- Keeps a fire pan's heat off the gas cylinder, valve and hose below it, in an outdoor table.
- Datum: the burner's axis and the pan's underside; y runs to the rear.
- Four M4 screws come down through the pan at x = ±205, y = ±130 mm.
- Above: a cover on the pan, 288 mm across, reaching 22 mm down. Below: a level gas tube whose top is 42 mm down.
- Through it pass a 58 mm flange on the axis, and two leads in a grommet for a 40 mm hole, at 91 mm radius and 30 degrees.
- A control panel hangs from it on M4 screws at x = 119 and 182, y = -174 and -137.
- Rain drains from the pan at x = ±208 (y = 10 and 80) and along y = 208, and must fall past it.
- The whole must pass a 456 mm square opening.
- The user's hand works a knob below the front edge, at y = -220.
- 20,000 a year.

A sheet with air on both sides stops most radiated heat. This one hangs 32 mm below the pan, which leaves 31 mm of air above it, 9 mm under the cover and 10 mm over the gas tube.

It is 0.91 mm galvanised DX51D, which needs no paint. The tray is 386 mm wide and runs from y = -218 to 190, so it ends short of all the drains. Its front edge turns up 12 mm: the hand meets a fold, not a raw edge, and water doesn't run off there.

Four hangers, each 40 mm wide, are folded up from the sides and out into 20 mm feet. They are the only contact with the pan, so little heat is conducted. The feet reach x = ±215 and pass the opening. Their 5.4 mm holes take clinch nuts, as the sheet is too thin to tap.

A 66 mm hole passes the flange, a 40 mm hole the grommet, and four 4.5 mm holes hold the control panel. All are pierced flat, before folding. Temperatures below are to be tested.

The part in OpenSCAD (millimetres):

```openscad
// Heat shield. Hangs between the pan and all that holds gas. Its front edge is turned up, away from the hand and against drips.
// The origin is on the burner's axis, at the tray's underside, 32 below the pan's underside; z points up.

$fn = 96;

PROBE_R = 91;
HOOD_ANGLE = 30;
FLANGE_HOLE = 66;
LEAD_HOLE = 40;
// 51 over the cylinder as it is lifted in
SHIELD_W = 390;
SHIELD_Y = [-218, 190];
SHIELD_DROP = 32;
SHIELD_LIP = 12;
SHIELD_R = 6;
HANGER_AT = 130;
HANGER_W = 40;
HANGER_FOOT = 20;
SHIELD_T = 0.91;
M4_CLEAR = 4.5;
VALVE_X = 152;
CONTROL_Y = -190;
CONTROL_X = [-45, 68];
ROOF_L = 64;
CLINCH_HOLE = 5.4;
FITTING_X = 35;
eps = 0.1;

function around(r, angles) = [for (a = angles) [r * cos(a), r * sin(a)]];

// Quarter turn of a bend, from angle a to angle b
function bend(centre, r, a, b, n = $fn / 4) =
    [for (i = [0:n]) let (t = a + (b - a) * i / n) centre + r * [cos(t), sin(t)]];

SHIELD_SCREWS = [for (sx = [-1, 1], sy = [-1, 1]) [sx * (SHIELD_W + HANGER_FOOT) / 2, sy * HANGER_AT]];

WAYS_THROUGH = [[FLANGE_HOLE, [[0, 0]]], [LEAD_HOLE, around(PROBE_R, [HOOD_ANGLE])]];  // for the flange and the leads' grommet

SHIELD_HALF = SHIELD_W / 2 - 2 * SHIELD_T;
ROOF_HOLES = [for (y = [16, ROOF_L - 11], x = [CONTROL_X[0] + 12, FITTING_X - 5]) [x, y]];
ROOF_SCREWS = [for (p = ROOF_HOLES) [VALVE_X, CONTROL_Y] + p];

front = SHIELD_Y[0];
back = SHIELD_Y[1];
side = SHIELD_W / 2;

// Full width of the tray, reaching down from y = 0, with its two upper corners rounded
module rounded_end(length) {
    hull() {
        for (s = [-1, 1])
            translate([s * (SHIELD_HALF - SHIELD_R), -SHIELD_R])
                circle(SHIELD_R);
        translate([-SHIELD_HALF, -length])
            square([2 * SHIELD_HALF, length - SHIELD_R]);
    }
}

module tray_profile() {
    fold = [front + 2 * SHIELD_T, 2 * SHIELD_T];
    polygon(concat(
        [[back, 0]],
        bend(fold, 2 * SHIELD_T, 270, 180),
        [[front, SHIELD_LIP], [front + SHIELD_T, SHIELD_LIP]],
        bend(fold, SHIELD_T, 180, 270),
        [[back, SHIELD_T]]
    ));
}

// Tray, with its front edge folded up at an inside radius of one thickness
module tray() {
    intersection() {
        translate([-SHIELD_HALF - eps, 0, 0])
            rotate([90, 0, 90])
                linear_extrude(2 * (SHIELD_HALF + eps))
                    tray_profile();
        // back corners
        translate([0, back, -eps])
            linear_extrude(SHIELD_LIP + 2 * eps)
                rounded_end(back - front + eps);
        // corners of the lip
        translate([0, back + eps, SHIELD_LIP])
            rotate([90, 0, 0])
                linear_extrude(back - front + 2 * eps)
                    rounded_end(SHIELD_LIP + eps);
    }
}

module hanger_profile() {
    lower = [SHIELD_HALF, 2 * SHIELD_T];
    upper = [side + SHIELD_T, SHIELD_DROP - 2 * SHIELD_T];
    polygon(concat(
        [[0, 0]],
        bend(lower, 2 * SHIELD_T, 270, 360),
        bend(upper, SHIELD_T, 180, 90),
        [[side + HANGER_FOOT, SHIELD_DROP - SHIELD_T], [side + HANGER_FOOT, SHIELD_DROP]],
        bend(upper, 2 * SHIELD_T, 90, 180),
        bend(lower, SHIELD_T, 360, 270),
        [[0, SHIELD_T]]
    ));
}

// Hangers, folded up from the sides of the tray and out to a foot
module hangers() {
    rotate([90, 0, 0])
        linear_extrude(HANGER_W, center = true)
            union() {
                hanger_profile();
                mirror([1, 0]) hanger_profile();
            }
}

difference() {
    union() {
        tray();
        for (s = [-1, 1])
            translate([0, s * HANGER_AT, 0])
                hangers();
    }

    for (way = concat(WAYS_THROUGH, [[CLINCH_HOLE, SHIELD_SCREWS], [M4_CLEAR, ROOF_SCREWS]]))
        for (p = way[1])
            translate([p[0], p[1], -eps])
                cylinder(d = way[0], h = SHIELD_DROP + 2 * eps);
}
```
